An arm carries one motor of a racing quadcopter and is clamped at its root between two 2 mm plates. Datum: the craft's centre, x along the arm.

- M3 clamp screws at (21.6, 0), (28.6, -11.0) and (42, 0); an M2 hole for spare electronics at (14.1, 0). The plates cover the arm out to x = 47.
- Motor axis at x = 125: four M3 screws on a 16 mm circle, at 45° to the arm. The shaft's 4 mm end turns at the centre of the motor's base. The motor is 28.5 mm across.
- Four arms meet at 90°, and neighbours are mirror images about the lines at 45° to x.
- A capacitor 10 mm across lies in the arms' layer on one of those lines (the -y side), 20.5 to 32.5 mm from the centre.
- Load at the motor, square to the arm's face: 15 N in flight, a 200 N knock in a crash.
- The motor's rim should not be the first thing to hit a gate. A soft guard round the arm's tip reaches 15 mm from the motor's axis at +45° to x, the craft's flank.
- 12,000 a year.

Four arms in two hands suggest a flat part that works either way up, so one shape serves all corners. I rout it from 6 mm phenolic laminate, with 1.8 mm corners that a 3 mm cutter can follow.

The beam is 15 mm wide. At the outer clamp screw, 83 mm from the motor, flight gives 15 x 83 / ((15 - 3.2) x 6²/6) = 18 MPa. The 200 N knock gives 234 MPa, which phenolic does not bear. I expect a break at about 100 N, so that requirement is missed. The same outline in carbon/epoxy sheet would meet it.

The root spreads sideways to reach the off-axis screw. Its flats stop 0.1 mm short of the lines between neighbours, and its edge stays 1 mm from the capacitor. At the tip, a horn reaches 19.5 mm past the motor's axis, beyond the motor's 14.25 mm radius. It leaves the craft's flank open: at +45° to x the bare tip reaches 13.4 mm, 0.8 mm short of the rim, so there the soft guard must take the hit and the arm should not fly without it. A 6.5 mm hole clears the turning shaft end.

The part in CadQuery (millimetres):

```python
"""Arm. Along x from the frame's centre; two of the four lie on their other face."""

from math import cos, radians, sin
import cadquery as cq

DIAGONAL = 250
ARM_T = 6
ARM_W = 15
M3_HOLE = 3.2
M2_HOLE = 2.2
STACK, MINI_STACK = 30.5, 20  # the two standard hole squares of flight electronics
LOBE_SCREW_R = 42
POST_X = 12.5
MID_POST_Y = 28
ARM_CORNER_R = 1.8
ARM_ROOT = [(20.4, 31), (16.5, 31), (14, 33.5), (9.5, 33.5), (6, 29), (6, 17.5), (0.1, 11.5), (0.1, 3.4), (3.4, 0.1), (10.7, 0.1)]
ARM_PAD = [(-11.5, 7.5), (-7, 11.3), (7.4, 11.3), (12, 7), (12, -2.8), (19.2, -7.2), (19.9, -9.5), (15.7, -11.3), (-7, -11.3), (-11.5, -7.5)]
SHAFT_HOLE = 6.5  # under the motor shaft's turning end
MOTOR_PCD = 16


def on_arm(x, y):
    """A point of the frame's rear right quarter, along and across its arm."""
    a = radians(45)
    return (x * cos(a) + y * sin(a), x * sin(a) - y * cos(a))


STACK_SCREW = (STACK / 2, STACK / 2)
LOBE_SCREW = (LOBE_SCREW_R * cos(radians(45)), LOBE_SCREW_R * sin(radians(45)))
MID_POST = (POST_X, MID_POST_Y)

root = [on_arm(*p) for p in ARM_ROOT]
root[0], root[-1] = (root[0][0], -ARM_W / 2), (root[-1][0], ARM_W / 2)
pad = [(DIAGONAL / 2 + x, y) for x, y in ARM_PAD]

arm = (
    cq.Workplane("XY")
    .workplane(offset=-ARM_T / 2)
    .polyline(root + pad)
    .close()
    .extrude(ARM_T)
    .edges("|Z")
    .fillet(ARM_CORNER_R)
)

arm = (
    arm.faces(">Z")
    .workplane(origin=(0, 0, 0))
    .pushPoints([on_arm(*p) for p in (STACK_SCREW, MID_POST, LOBE_SCREW)])
    .hole(M3_HOLE)
    .pushPoints([on_arm(MINI_STACK / 2, MINI_STACK / 2)])
    .hole(M2_HOLE)
)

arm = (
    arm.faces(">Z")
    .workplane(origin=(DIAGONAL / 2, 0, 0))
    .pushPoints([(0, 0)])
    .hole(SHAFT_HOLE)
    .polarArray(MOTOR_PCD / 2, 45, 360, 4)
    .hole(M3_HOLE)
)

result = arm
```
